A survey drone's camera looks down through a removable cover in the belly, which must lie flush in a 2.5 mm thick skin and close an opening 80 mm long and 196 mm wide with 5.2 mm corners, centred on the lens axis. The belly is curved across: it rises by about 60 mm from the middle to the ends of the opening, where a 14 mm ledge runs round inside and offers M4 threads 32.5 mm fore and aft and 49 mm to each side of the axis. The lens's 28 mm front glass sits about 11 mm above the outside of the skin and needs a clear 50° view, a 44 mm glass in its own seat is bonded inside, air pulls with about 20 N at top speed, seams are taped over, and 40 covers a year are wanted.

A thin piece with this much curve suits sheet formed over a tool. I drape it from 2.5 mm ASA, which stands sunlight and matches the thickness of the skin, and then crop and drill it. The hot sheet lies loose over the tool and is pressed down at its ends: the curve runs almost wholly across, so the sheet bends with hardly any stretch and keeps its 2.5 mm. Clamped and drawn down by vacuum, 196 mm of sheet would have to cover about 250 mm of curve, and would thin to about 2 mm.

The gap is 1.6 mm all round, so the cover measures 76.8 × 192.8 mm in plan. Square corners would clear the 5.2 mm radii of the opening by only 5.2 − 3.6 × √2 = 0.1 mm, which is finer than a crop can hold. Each corner therefore loses 2 mm at 45°, which leaves 5.2 − √(3.6² + 1.6²) = 1.3 mm there; straight crops are still enough. The edge still overlaps the ledge by 12.4 mm.

At the outside of the skin, the view is 14 + 11 × tan 25° = 19.1 mm in radius. The port is therefore 40 mm across, which leaves a rim under the 44 mm glass. Four 4.5 mm holes take the M4 screws, at 5 N each.

The model, in FreeCAD:

```python
"""Camera hatch, where it lies in the aircraft: x runs aft from the tip of the nose, y to the right wing, z up from the skid soles.
The lens axis is at x = 510, y = 0, and the outside of the hatch faces down."""

import math
import FreeCAD as App
import Part
from FreeCAD import Vector

LEFT, RIGHT = -1, 1
BOND = 0.15  # epoxy line between a skin and what it lies on
FAR = 700  # reach of a through cut
BODY_WALL = 2.5
FOREBODY = [  # x, half width, chine, keel, roundness of the chine
    (252, 105, 252, 147, 1), (292, 105, 252, 147, 1), (400, 110, 268, 150, 0.45), (550, 116, 272, 152, 0.35),
    (660, 121, 274, 147, 0.35), (710, 123, 275, 128, 0.4), (770, 126, 277, 86, 0.5), (860, 130, 282, 38, 0.6)]
HATCH = (470, 550, -98, 98)  # x from, x to, y from, y to
HATCH_GAP = 1.6
CORNER_CROP = 2  # off each corner at 45 degrees, to clear the radii of the opening
LAND_IN = 14
LENS_X = 510
LENS_PORT = 40


def faired(rows, x):
    """The other columns of rows at x, on a smooth curve that never overshoots them."""
    x = min(max(x, rows[0][0]), rows[-1][0])
    k = min(sum(row[0] <= x for row in rows) - 1, len(rows) - 2)
    step = rows[k + 1][0] - rows[k][0]
    t, values = (x - rows[k][0]) / step, []
    for i in range(1, len(rows[0])):
        a, b, c = ((rows[j + 1][i] - rows[j][i]) / (rows[j + 1][0] - rows[j][0]) for j in (max(k - 1, 0), k, min(k + 1, len(rows) - 2)))
        start, end = (2 * p * q / (p + q) if p * q > 0 else 0 for p, q in ((a, b), (b, c)))
        values.append(rows[k][i] + step * t * (b * t * (3 - 2 * t) + start * (1 - t) ** 2 + end * t * (t - 1)))
    return values


def larger(a, b, blend):
    """The larger of two sizes, with the corner between them rounded."""
    return max(a, b) + max(blend - abs(a - b), 0) ** 3 / (6 * blend ** 2)


def spread(start, end, steps):
    return [start + (end - start) * k / steps for k in range(steps + 1)]


def body_height(x, y):
    """Height of the body's lower outside."""
    half, chine, keel, roundness = faired(FOREBODY, x)
    across = min(abs(y) / half, 1)
    arch = chine + (keel - chine) * (roundness * math.sqrt(1 - across ** 2) + (1 - roundness) * (1 - across ** 4))
    return arch - BOND / 2


def body_line(x, s):
    """Section of the lower body shell at x, from its left rim (s = -1) to its right (s = 1)."""
    half, wave = faired(FOREBODY, x)[0], math.sin(s * math.pi / 2)
    middle = -larger(-half, -150, 60)
    y = middle * wave + (half - middle) * wave ** 15
    return y, body_height(x, y)


def body_s(x, y):
    """Where y lies on the section at x."""
    low, high = -1, 1
    for _ in range(30):
        s = (low + high) / 2
        low, high = (s, high) if body_line(x, s)[0] < y else (low, s)
    return s


def normal(x, y):
    """The way out of the lower skin."""
    step = 0.01
    return Vector(body_height(x + step, y) - body_height(x - step, y), body_height(x, y + step) - body_height(x, y - step), -2 * step).normalize()


def inside(x, spots, depth):
    """Points of the section at x that lie depth under the skin."""
    points = []
    for s in spots:
        here, before, after = (complex(*body_line(x, v)) for v in (s, max(s - 1e-3, spots[0]), min(s + 1e-3, spots[-1])))
        out = -1j * (after - before) / abs(after - before)
        lean = ((complex(*body_line(x + 0.5, s)) - complex(*body_line(x - 0.5, s))) / out).real
        point = here - out * depth * math.hypot(1, lean)
        points.append(Vector(x, point.real, point.imag))
    return points


def spline(points):
    curve = Part.BSplineCurve()
    curve.interpolate(Points=points, Parameters=[float(k) for k in range(len(points))])
    return curve.toShape()


def body_layer(x0, x1, y0, y1, outer, inner, beyond):
    """Sections of a layer of the body over this rectangle, and so far beyond it along the skin."""
    sections = []
    for x in spread(x0 - beyond, x1 + beyond, max(round((x1 - x0) / 18), 4)):
        ends = [y0, y1]
        for _ in range(8):
            ends = [y + way * beyond / 8 * abs(normal(x, y).z) for y, way in zip(ends, (LEFT, RIGHT))]
        spots = spread(body_s(x, ends[0]), body_s(x, ends[1]), 32)
        out, back = inside(x, spots, outer), inside(x, spots, inner)[::-1]
        sections.append(Part.Wire([
            spline(out), Part.makeLine(out[-1], back[0]),
            spline(back), Part.makeLine(back[-1], out[0])]))
    return sections


def hatch_plan(gap, crop):
    x0, x1, y0, y1 = HATCH
    x0, x1, y0, y1 = x0 + gap, x1 - gap, y0 + gap, y1 - gap
    points = [Vector(x, y, 0) for x, y in (
        (x0 + crop, y0), (x1 - crop, y0), (x1, y0 + crop), (x1, y1 - crop),
        (x1 - crop, y1), (x0 + crop, y1), (x0, y1 - crop), (x0, y0 + crop))]
    return Part.Face(Part.makePolygon(points + points[:1]))


def hatch_screws():
    x0, x1, y0, y1 = HATCH
    inset = LAND_IN / 2 + 0.5
    return [(x, y) for x in (x0 + inset, x1 - inset) for y in (y0 / 2, y1 / 2)]


def bore(x, y, d, depth, above=3.0):
    """A hole square to the skin, from above its outside to depth under it."""
    out = normal(x, y)
    return Part.makeCylinder(d / 2, depth + above, Vector(x, y, body_height(x, y)) - out * depth, out)


piece = Part.makeLoft(body_layer(*HATCH, 0, BODY_WALL, 10), True, False, False, 8)
piece = piece.common(hatch_plan(HATCH_GAP, CORNER_CROP).extrude(Vector(0, 0, FAR)))
holes = [bore(x, y, 4.5, 2 * BODY_WALL) for x, y in hatch_screws()]
holes.append(bore(LENS_X, 0, LENS_PORT, 12))

result = piece.cut(holes)
Part.show(result)
```
